- Tread of a driven robot wheel, 160 mm across, for wet floors, gravel and mud.
- From the wheel's middle plane and axis: an aluminium drum, Ø124, from -17.5 to +17.5. Beyond it on each side a Ø129 rim runs out to 23, with a 1 mm bevel.
- The drum has eight grooves across its full width, evenly spaced, with their floors at radius 58.5. Each floor spans 20°, and its sides curve up at a 6.5 mm radius.
- The rim on the plus side belongs to a cover that has to come off with the tyre in place.
- It carries 20 kg; knocks reach 1,000 N radially and 300 N sideways. Drive torque is 13 N m either way, speed up to 14 m/s.
- 1,000 a year.

Grip and shocks both ask for a thick, soft tread that can't creep on its drum. I mould natural rubber directly onto the primed aluminium and vulcanise it there.

The bond carries the torque easily. Should it let go, eight ribs fill the drum's grooves: 13/0.062 = 210 N, or 26 N on each 3.5 × 35 mm flank, about 0.2 MPa. The rims hold the tyre sideways. On the cover's side the rebate is Ø129.1, so the cover slides out.

At the crown there are 18 mm of rubber, of which the tread takes 4.7. Each shoulder has 22 lugs, and 22 crown lugs stand half a pitch on, so that blocks in one row meet the ground where the other has gaps. Flanks sloping at 28° give each lug a broad foot against folding, and help it out of the mould. The sidewalls end flush with the rims at 46 mm width.

The model, in build123d:

```python
"""Tyre."""

from functools import cache
from math import radians, tan
from build123d import *

GLUE_PLAY = 0.1
TYRE_D = 160
TYRE_W = 46
SIDEWALL_R = 69.5
SIDEWALL_BEVEL = 1
SHOULDER_R = 76
SHOULDER_Z = 20.5
GROOVE_R = 75.3  # floor of the tread, at the crown
GROOVE_SIDE_R = 70
LUGS = 22
LUG_DRAFT = 28
LUG_FOOT_R = 67
SHOULDER_LUG = [(5.6, 25), (5.6, 20), (1.8, 9)]  # half outline (round the tyre, across it) at SHOULDER_R
CROWN_LUG = [(9.5, 3), (1.5, 12)]  # quarter outline at SHOULDER_R
RIM_D = 129
RIM_BEVEL = 1
FACE_Z = TYRE_W / 2
WALL_Z = 17.5  # where the drum ends and the rims begin
POCKETS = 8
SEAT_D = 124
KEY_FLOOR_R = 58.5
KEY_CUT_R = 6.5
KEY_ANGLE = 20


def key_groove():
    """One of the grooves that drive the tyre, about +x."""
    with BuildSketch() as groove:
        with BuildLine():
            path = CenterArc((0, 0), KEY_FLOOR_R + KEY_CUT_R, -KEY_ANGLE / 2, KEY_ANGLE)
        SlotArc(path, 2 * KEY_CUT_R)
    return groove.sketch


def lug(outline):
    """A tread block standing along +x, before the crown is rounded."""
    with BuildPart() as block:
        with BuildSketch(Plane.YZ.offset(LUG_FOOT_R)):
            Polygon(*outline, align=None)
            offset(amount=(SHOULDER_R - LUG_FOOT_R) * tan(radians(LUG_DRAFT)), kind=Kind.INTERSECTION)
        extrude(amount=TYRE_D / 2 + 0.2 - LUG_FOOT_R, taper=LUG_DRAFT)
    return block.part


@cache
def make_tyre():
    seat, rim, cover = SEAT_D / 2, RIM_D / 2, (RIM_D + GLUE_PLAY) / 2
    shoulder = lug(SHOULDER_LUG[::-1] + [(-u, v) for u, v in SHOULDER_LUG])
    crown_half = CROWN_LUG + [(-u, v) for u, v in CROWN_LUG[::-1]]
    crown = lug(crown_half + [(-u, -v) for u, v in crown_half])
    far, near = ([(seat, WALL_Z), (lip, WALL_Z), (lip, FACE_Z - RIM_BEVEL), (lip + RIM_BEVEL, FACE_Z), (SIDEWALL_R, FACE_Z), (SIDEWALL_R + SIDEWALL_BEVEL, FACE_Z - SIDEWALL_BEVEL),
                  (SHOULDER_R, SHOULDER_Z)] for lip in (rim, cover))
    with BuildPart() as tyre:
        # Carcass, up to the floor of the tread
        with BuildSketch(Plane.XZ):
            with BuildLine():
                ThreePointArc((GROOVE_SIDE_R, FACE_Z + 0.5), (GROOVE_R, 0), (GROOVE_SIDE_R, -FACE_Z - 0.5))
                Polyline((GROOVE_SIDE_R, -FACE_Z - 0.5), (KEY_FLOOR_R, -FACE_Z - 0.5), (KEY_FLOOR_R, FACE_Z + 0.5), (GROOVE_SIDE_R, FACE_Z + 0.5))
            make_face()
        revolve(axis=Axis.Z)
        # Shoulder lugs on both sides, and crown lugs half a pitch on
        with PolarLocations(0, LUGS, 90):
            add([shoulder, shoulder.mirror(Plane.XY)])
        with PolarLocations(0, LUGS, 90 + 180 / LUGS):
            add(crown)
        # Crown, sidewalls and the rebates for the rim's lips
        with BuildSketch(Plane.XZ):
            with BuildLine():
                Polyline(*[(r, -z) for r, z in far[::-1]], *near)
                ThreePointArc((SHOULDER_R, SHOULDER_Z), (TYRE_D / 2, 0), (SHOULDER_R, -SHOULDER_Z))
            make_face()
        revolve(axis=Axis.Z, mode=Mode.INTERSECT)
        # Driving ribs
        with BuildSketch():
            with PolarLocations(0, POCKETS, 180 / POCKETS):
                add(key_groove())
            Circle(seat + 1, mode=Mode.INTERSECT)
        extrude(amount=WALL_Z, both=True)
    return tyre.part


result = make_tyre()
```
